An electric guitar's body carries everything else under 520 N of steady lengthwise string pull, in sweat and changing humidity; 500 are needed yearly. From the scale's end on the front face (x treble, y headward, mm) it takes a neck heel 56.2 wide at y 180 and 53.3 at y 280, sunk 16, with 4 mm screws at (±14,196) and (±14,240); 12 mm sleeves, 22 long, at (±40,-45) and 73.5 apart about (0,-4.5), turned 2°; pickups 41 long, 80 to 70 wide, 18 deep, at y 45 and 150, with lugs at (±42,0) and (0,-24) from each; and controls 32 deep at (74,4), (118.5,-22.5) and, 49 long at -54.5°, (98,29.5). A jack 18 wide and 29 deep enters the lower treble edge, curved 142 about (21,-27), at -33.5° on that curve, with its plate's screws 8° to each side; a ground wire links sleeve (40,-45) to the controls; strap screws sit at (-77.5,250.5) and (0,-171.5), guard screws at (-32.5,241.5), (-104,195.5), (-69,115), (-46,20.5), (45.5,18.5), (56,-14.5), (136.5,-51.5), (85,66.5), (102.5,157.5), (±32.5,184.5).

Pine keeps so large a block light, and its grain runs with the string pull. It is routed from a glued-up blank and painted.

At 40 mm thick it leaves 24 mm under the neck pocket for the screws to clamp, 14 mm under the sleeves' 26 mm holes, and 7 mm under the 33 mm control cavity. Every routed cavity opens to the front, and no inside corner is tighter than 6.5 mm, so a 12 mm cutter reaches them all. Channels 13 mm wide join the cavities for the cables.

The wall between neck pocket and pickup cavity is 6.9 mm thick. It can't take the heel's push alone, as the grain runs through its thickness: 520 N spread over its 16 mm height puts 4160 Nmm on a foot of 56 x 6.9 mm, or about 9 MPa across the grain, less what its ends carry, and pine bears about 3. So the four neck screws must hold the heel by friction. At a coefficient of 0.3 that takes 1730 N of clamping, or 430 N a screw, which a 4 mm wood screw gives if it is kept tight. The wall stays the weak spot, and the place to proof-load, with the neck screwed down.

The jack gets a 22 mm bore, 36 mm deep, with a slanting 6 mm way on to the controls. A 3.5 mm way carries the ground wire. The edges are rounded to 8 mm in front and 5 mm behind, which leaves a flat band for the strap pins.

The model, in build123d:

```python
"""Body."""

from functools import cache
from math import radians, tan
from build123d import *

SCALE = 648
BODY_T, FRONT_R = 40, 8
BACK_R = 5
BODY_LINE = [(159.5, -43), (157.5, -20), (151.5, 0), (142, 19), (127.5, 39), (112, 59), (104.5, 69), (98.5, 87), (108.5, 118), (118.5, 138),
             (123, 155), (119.5, 168), (109, 177.5), (82, 183.5), (64, 188.5), (44, 198.5), (32.5, 208), (27.5, 221), (27, 240), (23, 253),
             (10, 258), (-10, 258), (-28, 258), (-47, 257.5), (-78, 250.5), (-99.5, 238.5), (-116, 218.5), (-122, 193), (-118, 168.5),
             (-110.5, 148.5), (-102, 129), (-97.5, 104), (-104.5, 79), (-117, 59.5), (-131, 40), (-143.5, 20), (-152.5, 0), (-159.5, -43),
             (-153, -79), (-137.5, -108), (-120.5, -128), (-76, -157), (0, -171.5), (76, -157)]
BOUT_CENTRE, BOUT_R, BOUT_SPAN, JACK_ANGLE = (21, -27), 142, 24, -33.5
SIDE_Z = (BACK_R - BODY_T - FRONT_R) / 2
POCKET_D, PICKUP_CAVITY_D, CONTROL_CAVITY_D, CHANNEL_W, CAVITY_R = 16, 20, 33, 13, 6.5
CHANNEL_X, POCKET_WALL_END = 22, 212
JACK_BORE, JACK_BORE_D = 22, 36  # standard hole for an open jack socket
JACK_WAY = (-40, 6, 76)  # slant, diameter and length of the wire's way from the jack
GROUND_WAY = (54, 12, 3.5, 41)  # turn, rise, diameter and length of the way from a tailpiece bushing to the controls
GROUND_Z = -14
STRAP_PINS = [(-77.5, 250.5), (0, -171.5)]
NUT_W = 42.5
FRET_12_W = 52
HEEL_Y = 180
NECK_PLATE_Y = 218
NECK_SCREWS = (28, 44)
DRILL_CONE = tan(radians(31))
BRIDGE_Y = -4.5
BRIDGE_SLANT = 2
POST_SPAN = 73.5
BUSHING_D = 12
BUSHING_HOLE_D = 26
TAIL_Y = -45
STUD_SPAN = 80
GUARD_SCREWS = [(-32.5, 241.5), (-104, 195.5), (-69, 115), (-46, 20.5), (45.5, 18.5), (56, -14.5), (136.5, -51.5), (85, 66.5), (102.5, 157.5),
                (32.5, 184.5), (-32.5, 184.5)]
PICKUP_YS = (150, 45)
PICKUP_FRONT = 70
PICKUP_REAR = 80
PICKUP_L = 41
PICKUP_R = 4
HEIGHT_SCREWS = [(-42, 0), (42, 0), (0, -24)]
KNOBS = [(74, 4), (118.5, -22.5)]
SWITCH_AT = (98, 29.5)
SWITCH_ANGLE = -54.5
SWITCH_SCREWS = 41.3  # standard blade switch, 1-5/8 inch
JACK_SCREW_ANGLE = 8


def fret_y(n):
    return SCALE * 2 ** (-n / 12)


def half_width(y):
    return (NUT_W + (FRET_12_W - NUT_W) * (SCALE - y) / fret_y(12)) / 2


def on_bout(turn=0):
    """A place on the body's lower edge, turned from the jack, with z outward."""
    return Pos(*BOUT_CENTRE, SIDE_Z) * Rot(0, 0, JACK_ANGLE + turn + 90) * Rot(90, 0, 0) * Pos(0, 0, BOUT_R)


def strap_places():
    rim = body_outline().edges().sort_by(SortBy.LENGTH)[-1]
    spots = [rim.distance_to_with_closest_points((x, y, 0))[1] for x, y in STRAP_PINS]
    return [Plane(p + (0, 0, SIDE_Z), x_dir=(0, 0, 1), z_dir=rim.tangent_at(p).cross(Vector(0, 0, 1))).location for p in spots]


BRIDGE = Pos(0, BRIDGE_Y, 0) * Rot(0, 0, BRIDGE_SLANT)
SWITCH = Pos(*SWITCH_AT) * Rot(0, 0, SWITCH_ANGLE)
BUSHINGS = [BRIDGE * Pos(s * POST_SPAN / 2, 0) for s in (-1, 1)] + [Pos(s * STUD_SPAN / 2, TAIL_Y) for s in (-1, 1)]
GROUND = BUSHINGS[3] * Rot(0, 0, GROUND_WAY[0]) * Pos(BUSHING_D / 2, 0, GROUND_Z)
GROUND_MOUTH = GROUND * Rot(0, 90 - GROUND_WAY[1], 0) * Pos(0, 0, GROUND_WAY[3])
NECK_HOLES = [(s * NECK_SCREWS[0] / 2, NECK_PLATE_Y + t * NECK_SCREWS[1] / 2) for s in (-1, 1) for t in (-1, 1)]


def round_corners(sketch, corners):
    for x, y, *radius in corners:
        if radius:
            fillet(sketch.vertices().sort_by_distance((x, y, 0))[0], *radius)


def shape(*corners):
    """A face through corners (x, y), or (x, y, radius) where one is rounded."""
    with BuildSketch() as face:
        with BuildLine():
            Polyline([c[:2] for c in corners], close=True)
        make_face()
        round_corners(face, corners)
    return face.sketch


def turned(*corners):
    """A round piece about z, from the corners (r, z) of its half section."""
    with BuildPart() as piece:
        with BuildSketch(Plane.XZ):
            add(shape(*corners))
        revolve()
    return piece.part


def drilled(d, depth):
    """A blind hole down from z = 0, with the drill's point."""
    return turned((0, 0), (d / 2, 0), (d / 2, -depth), (0, -depth - DRILL_CONE * d / 2))


@cache
def body_outline():
    with BuildSketch() as outline:
        with BuildLine():
            bout = CenterArc(BOUT_CENTRE, BOUT_R, JACK_ANGLE - BOUT_SPAN / 2, BOUT_SPAN)
            Spline(bout @ 1, *BODY_LINE, bout @ 0, tangents=(bout % 1, bout % 0), tangent_scalars=(1, 1))
        make_face()
    return outline.sketch


def heel_outline(gap, start=HEEL_Y):
    end = HEEL_Y + 100
    near, far = half_width(start) + gap, half_width(end) + gap
    return shape((-near, start - gap, CAVITY_R + gap), (near, start - gap, CAVITY_R + gap), (far, end), (-far, end))


def pickup_outline(gap=0):
    front, rear, y, r = PICKUP_FRONT / 2 + gap, PICKUP_REAR / 2 + gap, PICKUP_L / 2 + gap, PICKUP_R + gap
    return shape((-rear, -y, r), (rear, -y, r), (front, y, r), (-front, y, r))


def cavities():
    """Each rout in the body's face, with its depth."""
    with BuildSketch() as pocket:
        add(heel_outline(0.1))
        with Locations((0, POCKET_WALL_END)):
            Rectangle(50, 68, align=Align.MIN)
    with BuildSketch() as pickups:
        for y in PICKUP_YS:
            with Locations((0, y)):
                add(pickup_outline(CAVITY_R - PICKUP_R))
            for dx, dy in HEIGHT_SCREWS:
                SlotCenterPoint((0.8 * dx, y + 0.8 * dy), (0.98 * dx, y + 0.94 * dy), CHANNEL_W)
        SlotCenterPoint((CHANNEL_X, sum(PICKUP_YS) / 2), (CHANNEL_X, PICKUP_YS[0]), CHANNEL_W)
        SlotCenterPoint((55, 33), (78, 33), CHANNEL_W)
    with BuildSketch() as controls:
        with Locations(*KNOBS):
            Circle(15)
        with Locations(SWITCH), GridLocations(SWITCH_SCREWS + 4, 0, 2, 1):
            Circle(8)
        make_hull()
    return [(pocket.sketch, POCKET_D), (pickups.sketch, PICKUP_CAVITY_D), (controls.sketch, CONTROL_CAVITY_D)]


def body_edge_holes():
    """Place (drilled along its -z), diameter and depth of each hole that doesn't stand square to the face."""
    return [(on_bout(), JACK_BORE, JACK_BORE_D), (on_bout() * Rot(0, JACK_WAY[0], 0), *JACK_WAY[1:]),
            (GROUND_MOUTH, GROUND_WAY[2], GROUND_WAY[3] + 2),
            *[(on_bout(s * JACK_SCREW_ANGLE), 1.8, 12) for s in (-1, 1)], *[(place, 2.5, 24) for place in strap_places()]]


with BuildPart() as body:
    extrude(body_outline(), BODY_T, dir=(0, 0, -1))
    fillet(body.edges().group_by(Axis.Z)[-1], FRONT_R)
    fillet(body.edges().group_by(Axis.Z)[0], BACK_R)
    for outline, depth in cavities():
        extrude(outline, depth, dir=(0, 0, -1), mode=Mode.SUBTRACT)
    with Locations(*BUSHINGS):
        Hole(BUSHING_D / 2, BUSHING_HOLE_D)
    with Locations(*GUARD_SCREWS):
        Hole(0.9, 12)
    with Locations(*NECK_HOLES):
        Hole(2.25, BODY_T)
    for place, d, depth in body_edge_holes():
        add(place * drilled(d, depth), mode=Mode.SUBTRACT)

result = body.part
```
